Two solenoid valves of 170 g each sit in the copper lines of a benchtop chiller, and a bracket must take their weight off the copper in knocks of 3 g. In mm from the middle of the cabinet's front at the bench (x right, y back, z up), the lines run along y at x 104: the upper valve, at z 170 with its body down to z 161, has a lug with its face at x 98.8 and its hole at y 300, z 154, and a clip on the lower line, at z 72, has its face at x 98.8 too and its hole at y 299, z 60. The bracket stands on the floor at z 26.9, held from below at x 86.8, y 291 and 305, beside a compressor that swings out to x 74.5; each valve's mass centres about 20 above its line, coolant may drip, and 1,500 brackets are needed a year. The bracket also carries the lamps' wires, on a push-in tie mount that needs a 4.8 mm hole at y 298, z 120 and sits on the compressor's side.

Sideways knocks bend this bracket most, at its foot. Each valve pushes with 0.17 x 9.81 x 3 = 5 N, at 163 and 65 mm above the floor, so the moment is 5 x (163 + 65) = 1,140 N·mm. The foot is 28 mm wide, less two 5.4 mm nut holes; in 1.9 mm sheet the stress is 1,140 / (17.2 x 1.9² / 6) = 110 MPa. In 1.2 mm it would be about 280 MPa, too near yield for a part that is shaken often.

It is laser-cut and folded from galvanised steel. Above the foot, a 13 mm flange along the rear edge stiffens the upright. Foot and flange both turn towards the compressor, since the lines run on the other side; the flange still stays 11 mm clear of it.

The upright ends at z 160.5, just under the valve's body, so the valve is located by its lug alone. Pressed-in M4 nuts take the lug, the clip and the two screws from below. The plain hole between lug and clip is for the tie mount.

The part in build123d (millimetres):

```python
"""Valve bracket."""

import math
from build123d import *

X, Y, Z = Vector(1, 0, 0), Vector(0, 1, 0), Vector(0, 0, 1)
SIDES, HANDS = (-1, 1), {-1: "Left", 1: "Right"}
T, PLATE = 1.21, 1.9  # 18 and 14 gauge steel; each bends with an inside radius of its thickness
DEPTH = 582
TOP = 476
FOOT_H = 25
FRONT = 28  # depth of bezel and grille; the back of the front frame
BEZEL_Z = 388.5
FLOOR = FOOT_H + PLATE
FRAME_Y, REAR_Y = FRONT - PLATE, DEPTH - T  # outer faces of front frame and rear panel
RETURN = 20
DECK = 332  # top of the deck
CLEAR, CLINCH = 5, {4: (5.4, 7.9), 5: (6.4, 8.7)}  # clearance hole for M4; shank and body of self-clinching nuts
MESH_Z = 209
STUD_X, STUD_PITCH = 111.5, 150.5
CLIP_T = 0.46
CLIP_REACH = 10
TUBE_PITCH = 22
ROWS = 4
LEVELS = 12
ROW_PITCH = TUBE_PITCH * math.cos(math.radians(30))
COIL_H = (LEVELS + 0.5) * TUBE_PITCH
COIL_MID, COIL_Y, COIL_Z, SHROUD_Y, SHROUD_HALF = -4, 32, 50, 134, 96
TUBES = [(COIL_Y + (row + 0.5) * ROW_PITCH, COIL_Z + COIL_H - (level + 1 - row % 2 / 2) * TUBE_PITCH)
         for level in range(LEVELS) for row in range(ROWS)[::1 if level % 2 else -1]]  # as the refrigerant meets them
LINE_X = 104
SOCKET = 8
LINK = 30
TEE = 16
VALVE = 32
DRIER = 45
EVAP_PORTS = (42, 172)
FOAM = 6
LIQUID_Z = TUBES[-1][1]
HOT_GAS_Z = 170
EVAP_AT = Vector(-6, 484, LIQUID_Z + EVAP_PORTS[1] / 2)
POST_X = EVAP_AT.X - FOAM
GAP = LINK - 2 * SOCKET
MIX_Y = 400
HOT_VALVE_Y = 300
FEED_VALVE_Y = MIX_Y - TEE - GAP - VALVE
DRIER_Y = FEED_VALVE_Y - VALVE - GAP - DRIER
VALVE_BODY = 18
VALVE_LUG = 16
PIPE_CLIP_H, PIPE_CLIP_T, PIPE_CLIP_REACH = 5.2, 2.4, 12  # it holds the warm side of the expansion valve
BRACKET_X, BRACKET_Y = LINE_X - PIPE_CLIP_H, (284, 312)
JACKET = 12
TANK = (184, 212, 108)
TANK_AT = Vector(4, 169, DECK + JACKET)
STRAP_X = [TANK_AT.X + s * 62 for s in SIDES]
STRAP_Y = TANK[1] / 2 + JACKET + 12
WALL_Y = 311
TIE_HOLE = 4.8
TRUNK_X = -98  # the mains wires run under the deck on the left, the signals on the right


def at(point, way, across=None):
    """A place at point whose z axis points along way."""
    return Plane(origin=point, x_dir=across, z_dir=way).location


def lifted(seats, z):
    return [seat * Pos(0, 0, z) for seat in seats]


def behind(seats, grip):
    """The places of nuts that lie grip under the screws' heads."""
    return [seat * Rot(X=180) for seat in lifted(seats, -grip)]


BASE_FRONT = [at((s * 55, FRAME_Y, 38), -Y) for s in SIDES]
BASE_REAR = [at((x, REAR_Y, 38), Y) for x in (-20, 55)]
DECK_FRONT = [at((s * 55, FRAME_Y, DECK + 10), -Y) for s in SIDES]
DECK_REAR = [at((s * 55, REAR_Y, DECK + 10), Y) for s in SIDES]
DECK_POST = [at((POST_X + 16, EVAP_AT.Y + s * 18, DECK), Z) for s in SIDES]
POST_FOOT = [at((POST_X + 16, EVAP_AT.Y + s * 18, FOOT_H), -Z) for s in SIDES]
COIL_FRONT = {s: [at((COIL_MID + s * (SHROUD_HALF - 7), FRAME_Y, z), -Y) for z in (82, 295)] for s in SIDES}
COIL_REAR = {s: [at((COIL_MID + s * (SHROUD_HALF - 7), SHROUD_Y + T, z), Y) for z in (82, 295)] for s in SIDES}
BRACKET_FOOT = [at((BRACKET_X - 12, sum(BRACKET_Y) / 2 + s * 7, FOOT_H), -Z) for s in SIDES]
VALVE_SEAT = at((BRACKET_X + T, HOT_VALVE_Y, HOT_GAS_Z - VALVE_LUG), X)
PIPE_CLIP_SEAT = at((BRACKET_X + PIPE_CLIP_T, DRIER_Y + DRIER + GAP / 2, LIQUID_Z - PIPE_CLIP_REACH), X, Z)
WALL_SEATS = [at((s * 70, WALL_Y + 9, DECK + T), Z) for s in SIDES]
STRAP_SEATS = [at((x, TANK_AT.Y + s * STRAP_Y, DECK + T), Z) for x in STRAP_X for s in SIDES]
BEZEL_LOW = [at((s * 70, FRAME_Y - T, BEZEL_Z - 9), -Y) for s in SIDES]
BEZEL_HIGH = [at((s * 70, FRONT, TOP - 11), Y) for s in SIDES]  # the cover hooks over these heads
SIDE_FRONT = {s: [at((s * 109, FRAME_Y, z), -Y) for z in (40, 180, 320)] for s in SIDES}
SIDE_REAR = {s: [at((s * 109, DEPTH, z), Y) for z in (40, 210, 430)] for s in SIDES}
COVER_REAR = [at((s * 70, DEPTH, TOP - 12), Y) for s in SIDES]
CLIP_SEATS = [at((s * (STUD_X - CLIP_REACH), FRAME_Y - CLIP_T, MESH_Z + k * STUD_PITCH), -Y, -s * X) for s in SIDES for k in SIDES]
NUTS = {"Base": behind(BASE_FRONT, 2 * PLATE) + behind(BASE_REAR, T + PLATE),
        "Front frame": behind(BEZEL_LOW, T + PLATE) + behind(CLIP_SEATS, CLIP_T + PLATE),
        "Rear panel": behind(SIDE_REAR[-1] + SIDE_REAR[1] + COVER_REAR, 2 * T),
        "Deck": behind(DECK_FRONT, PLATE + T) + behind(DECK_REAR + STRAP_SEATS + WALL_SEATS, 2 * T),
        "Post": behind(POST_FOOT, 2 * PLATE) + behind(DECK_POST, T + PLATE),
        "Valve bracket": behind(BRACKET_FOOT, 2 * PLATE) + behind([VALVE_SEAT], T + PLATE) + behind([PIPE_CLIP_SEAT], PIPE_CLIP_T + PLATE),
        "Bezel": behind(BEZEL_HIGH, PLATE + T),
        **{f"{side} panel": behind(SIDE_FRONT[s], PLATE + T) for s, side in HANDS.items()},
        **{f"{side} end plate": behind(COIL_FRONT[s], PLATE + T) + behind(COIL_REAR[s], 2 * T) for s, side in HANDS.items()}}
TIES = {"Base": {"drier": at((82, 255, FLOOR), Z, Y), "right lamp": at((82, 170, FLOOR), Z, Y), "left lamp": at((-25, 150, FLOOR), Z, X)},
        "Front frame": {"frame left": at((-65, FRONT, 362), Y, X), "frame right": at((70, FRONT, 362), Y, X)},
        "Post": {"post": at((POST_X - PLATE, 500, 288), -X, Z)},
        "Valve bracket": {"bracket": at((BRACKET_X - PLATE, 298, 120), -X, Z)},
        "Shroud": {"shroud left": at((-65, SHROUD_Y + T, 305), Y, X), "shroud right": at((55, SHROUD_Y + T, 305), Y, X)},
        "Splash wall": {"wall": at((-85, WALL_Y + T / 2, 388), Y, Z)},
        "Deck": {"terminals": at((-44, 492, DECK), Z, X), "supply": at((20, 526, DECK), Z, X), "12 V rear": at((108, 490, DECK), Z, Y),
                 "12 V front": at((60, 402, DECK), Z, X), "plugs": at((36, 350, DECK), Z, X),
                 "trunk rear": at((TRUNK_X, 420, DECK - T), -Z, Y), "trunk middle": at((TRUNK_X, 336, DECK - T), -Z, Y)}}


def slab(x, y, z, mode=Mode.ADD):
    """A block between two values on each axis."""
    with Locations((sum(x) / 2, sum(y) / 2, sum(z) / 2)):
        Box(abs(x[1] - x[0]), abs(y[1] - y[0]), abs(z[1] - z[0]), mode=mode)


def pierce(seats, d=CLEAR, reach=5):
    with Locations(*seats):
        Cylinder(d / 2, 2 * reach, mode=Mode.SUBTRACT)


def nut_holes(sheet):
    pierce(NUTS[sheet], CLINCH[4][0])


def tie_holes(sheet):
    pierce(TIES[sheet].values(), TIE_HOLE)


def flange(corner, inward, way, width, height, t=T, ears=0):
    """A square bend and its leg. corner: the middle of the sharp outside edge; ears widen the leg past the bend."""
    section = Plane(origin=corner, x_dir=inward, z_dir=inward.cross(way))
    with BuildPart() as fold:
        with BuildSketch(section):
            with Locations((2 * t, 2 * t)):
                Circle(2 * t)
                Circle(t, mode=Mode.SUBTRACT)
            Rectangle(2 * t, 2 * t, align=Align.MIN, mode=Mode.INTERSECT)
        extrude(amount=width / 2, both=True)
        with Locations(section.location * Pos(t / 2, height / 2 + t)):
            Box(t, height - 2 * t, width + 2 * ears)
    return fold.part


(y0, y1), z0, top = BRACKET_Y, FLOOR + 2 * PLATE, HOT_GAS_Z - VALVE_BODY / 2 - 0.5
with BuildPart() as bracket:
    slab((BRACKET_X - PLATE, BRACKET_X), (y0, y1), (z0, top))
    add(flange((BRACKET_X, (y0 + y1) / 2, FLOOR), Z, -X, y1 - y0, RETURN, PLATE))
    add(flange((BRACKET_X, y1 + 2 * PLATE, (z0 + top) / 2), -Y, -X, top - z0, 13, PLATE))
    nut_holes("Valve bracket")
    tie_holes("Valve bracket")

result = bracket.part
```
